Inside a bench centrifuge, a deck carries the drive. Two door posts hold it at the front, and one pillar on each side holds it further back. Please design that pillar; we need 400 a year.

Take the foot's centre as datum.

- Base below and deck above: 124 mm apart, each with an M6 screw on the pillar's axis reaching 12 mm in.
- Side cover: its inside is a flat face 6 mm outward. An M4 screw comes through it 94 mm up and reaches 6.2 mm further in. The cover needs backing there.
- Guard ring: 153 mm outside radius, its centre 155 mm inward and 49 mm forward.

The deck and its load weigh about 7 kg. Whirl of the drive pulls sideways with 24 N (1 mm on mounts of 24 N/mm); assume that the two pillars take it all. The deck and cover are earthed through the pillar.

A cover has to be screwed flat against this pillar, so it is square: 12 x 12 mm and 124 mm long, milled from 6061 aluminium. The outer side lies on the cover's inside face and backs it round the screw. The inner corner stays 2 mm from the guard ring.

The M4 thread, 94 mm up, runs right through the bar. The same pillar therefore serves on the left and on the right. It lies 12 mm below the upper end's thread, so the two holes don't meet.

Each end has an M6 thread 16 mm deep for 12 mm of screw.

If each pillar took 12 N at its top as a cantilever, the stress at the threaded foot would be 12 x 124 / 277 mm³ = 5.4 MPa, against a yield of about 275. The fit to the neighbours sets the section, not the load.

The bar is left bare, to carry the earth connection.

The part in CadQuery (millimetres):

```python
"""Deck pillar."""

import cadquery as cq

PLINTH = 42
PLATE = 8
FLOOR = PLINTH + PLATE
PILLAR = 12
PILLAR_THREAD = 16
COVER_SCREW_Z = 144
DECK = 174

result = (
    cq.Workplane("XY")
    .box(PILLAR, PILLAR, DECK - FLOOR, centered=(True, True, False))
    .faces("<Z").workplane(origin=(0, 0, 0)).hole(6, PILLAR_THREAD)
    .faces(">Z").workplane(origin=(0, 0, 0)).hole(6, PILLAR_THREAD)
    .faces(">X").workplane(origin=(0, 0, COVER_SCREW_Z - FLOOR)).hole(4, PILLAR)
)
```
